On each long side of a generator's housing a pair of louvred doors gives access to the engine. Yours hangs on the right and has no latch of its own: the left door closes after it and must hold it shut. Rain shouldn't enter between the two.

Datum: the opening's lower right corner, in the outer face; x runs to the left. The opening is 1,270 mm high. The hinge axis is at x = 2.5, with hinges at heights of 135, 670 and 1,129 mm. The left door's edge is at x = 855, folded in to a depth of 25 mm. Behind it there is room as far as x = 873, where a latch keeper stands.

The door passes 1.5 m³/s of air at about 3 m/s. Sixteen rain slats, 796 mm long, are attached behind it at a pitch of 76.5 mm, each on a face at least 23 mm high. It opens 90° or more. Make 800 a year.

What holds this door is a lip on its free edge. The sheet turns in there and then 18 mm sideways, behind the left door. The lip's face lies 25.3 mm deep, 0.3 mm behind the left door's fold, and overlaps it by 15 mm. If this door is pulled outward, the lip meets the latched door. It also covers the 3 mm gap between the two, and it ends 3 mm before the keeper.

The door is 847 mm wide, laser-cut from 2 mm DC01, folded, and powder-coated with its slats on. The hinge edge is folded 25 mm deep.

Slots 812 mm long open 0.5 m² in all, so 1.5 m³/s enters at 3 m/s. They leave 16 bars, 40 mm high, to which the slats are spot-welded. At the free edge only 12 mm of face remains beside the slots. The return and the lip behind it stiffen that strip.

The model, in CadQuery:

```python
"""Lap door. Its lip lies behind the left door, which keeps it shut.

Here the origin is the opening's lower left corner, in the outer face; x runs to the right,
y inward and z up. The brief's x, from the lower right corner, is DOORS_W - x.
"""

import cadquery as cq

SHEET = 2
WALL_H = 1270
DOORS_X = 1291
FRONT_X = 3160
DOORS_W = FRONT_X - DOORS_X
DOOR_D = 25
DOOR_GAP = 4
HINGE_GAP = 5
BAR_Z = 38
BAR_H = 40
BAR_PITCH = 76.5
TALL_BARS = 16
SLOT_L = 812
SLOT_EDGE = 28
MEETING_X = 1014

left, right = MEETING_X + 3, DOORS_W - HINGE_GAP
lip_y = DOOR_D + 0.3
inside, outside = SHEET, 2 * SHEET  # bend radii

# The section of the folded sheet
door = (
    cq.Workplane("XY", origin=(0, 0, DOOR_GAP))
    .moveTo(left - 18, lip_y)
    .lineTo(left - inside, lip_y)
    .tangentArcPoint((left, lip_y - inside), relative=False)
    .lineTo(left, outside)
    .tangentArcPoint((left + outside, 0), relative=False)
    .lineTo(right - outside, 0)
    .tangentArcPoint((right, outside), relative=False)
    .lineTo(right, DOOR_D)
    .lineTo(right - SHEET, DOOR_D)
    .lineTo(right - SHEET, SHEET + inside)
    .tangentArcPoint((right - SHEET - inside, SHEET), relative=False)
    .lineTo(left + SHEET + inside, SHEET)
    .tangentArcPoint((left + SHEET, SHEET + inside), relative=False)
    .lineTo(left + SHEET, lip_y + SHEET - outside)
    .tangentArcPoint((left + SHEET - outside, lip_y + SHEET), relative=False)
    .lineTo(left - 18, lip_y + SHEET)
    .close()
    .extrude(WALL_H - 2 * DOOR_GAP)
)

# The slots between the panel's bars; the first and the last run out at its edges.
slots_x = DOORS_W - SLOT_EDGE - SLOT_L / 2
bars_z = BAR_Z + BAR_H / 2 + BAR_PITCH * (TALL_BARS - 1) / 2
bars = (
    cq.Workplane("XZ", origin=(slots_x, 0, bars_z))
    .rarray(1, BAR_PITCH, 1, TALL_BARS)
    .rect(SLOT_L, BAR_H)
    .extrude(-SHEET)
)
slots = (
    cq.Workplane("XY", origin=(slots_x, 0, 0))
    .box(SLOT_L, SHEET, WALL_H, centered=(True, False, False))
    .cut(bars)
)

result = door.cut(slots)
```
